- Brings one winding tap through an insulating bar into a selector cage, where a sliding bridge picks up the current: 600 A continuous, 8 kA for 3 s.
- All distances count from the bar's inner face. The bar is 16 mm thick and has a slot 24.5 mm wide and 16.1 mm high.
- A nut on each side clamps the contact: M24 x 1.5, 16 mm of thread, 22 mm deep overall. A spring washer lies under the inner one.
- Inside the cage, two jaws grip from above and below, 16 mm apart, with 75 N. They cover 25.5 to 47.5 mm from the bar. Spacers between the jaws begin at 55 mm.
- Outside, the winding's lead ends in an M10 cable lug with an eye 22 mm across, bolted vertically.
- The jaws slide on from the side and must find the contact level.
- Mineral oil, up to 105 °C. 5,400 a year.

One stud does three jobs: blade for the jaws, clamped middle, palm for the lug. Making it in one piece leaves no joint in the current's path. ETP copper carries the load: the blade's 318 mm² see 600 / 318 = 1.9 A/mm². It is turned and threaded from bar, then milled flat, and silver plated for the sliding contact.

The blade is 22 mm round with flats 16 mm apart. It reaches 47 mm inward, which fills the jaws' pads to within 0.5 mm and stays 8 mm short of their spacers.

The flats run on through the bar, where the slot holds them level. They end at its outer face. There the full 24 mm round cannot enter the slot, and so sets the depth. The inner nut therefore finds thread on the two round flanks only, just under half the circumference.

The palm has its own flats and a 10.5 mm hole at 52 mm. The lug's eye then starts at 41 mm, 3 mm clear of the outer nut.

The part in CadQuery (millimetres):

```python
"""Tap contact."""

import cadquery as cq

M10_CLOSE = 10.5
BAR_T = 16
SHIELD_T = 22
SHIELD_NUT_T = 16
TAP_D, TAP_END_D, STUD_IN, STUD_OUT, STUD_HOLE = 24, 22, 47, 63, 52  # lengths from the bar's inner face
BLADE_T = 16  # all that the bridges grip


def stepped(z, *steps, lead=1):
    """A shaft from z upward through steps (diameter, up to), chamfered at both ends."""
    points = [(0, z), (steps[0][0] / 2 - lead, z), (steps[0][0] / 2, z + lead)]
    for (d, z), (next_d, _) in zip(steps, steps[1:]):
        points += [(d / 2, z), (next_d / 2, z)]
    d, z = steps[-1]
    points += [(d / 2, z - lead), (d / 2 - lead, z), (0, z)]
    return cq.Workplane("XZ").polyline(points).close().revolve(360, (0, 0, 0), (0, 1, 0))


def make_tap_contact():
    """M24 x 1.5 in the middle; a blade inside the cage, a palm for an M10 lug outside. The blade's flats run on through the bar's slot, which keeps it level. Drawn on end: z counts outward from the bar's inner face, and x is vertical in the cage."""
    stud = stepped(-STUD_IN, (TAP_END_D, -SHIELD_NUT_T - 2), (TAP_D, BAR_T + SHIELD_NUT_T + 2), (TAP_END_D, STUD_OUT), lead=2)
    for z0, z1 in ((-STUD_IN, BAR_T), (BAR_T + SHIELD_T, STUD_OUT)):
        flats = (
            cq.Workplane("XY", origin=(0, 0, z0))
            .rarray(BLADE_T + TAP_D, 1, 2, 1)
            .rect(TAP_D, TAP_D)
            .extrude(z1 - z0)
        )
        stud = stud.cut(flats)
    hole = cq.Workplane("YZ", origin=(0, 0, STUD_HOLE)).circle(M10_CLOSE / 2).extrude(TAP_D / 2, both=True)
    return stud.cut(hole)


result = make_tap_contact()
```
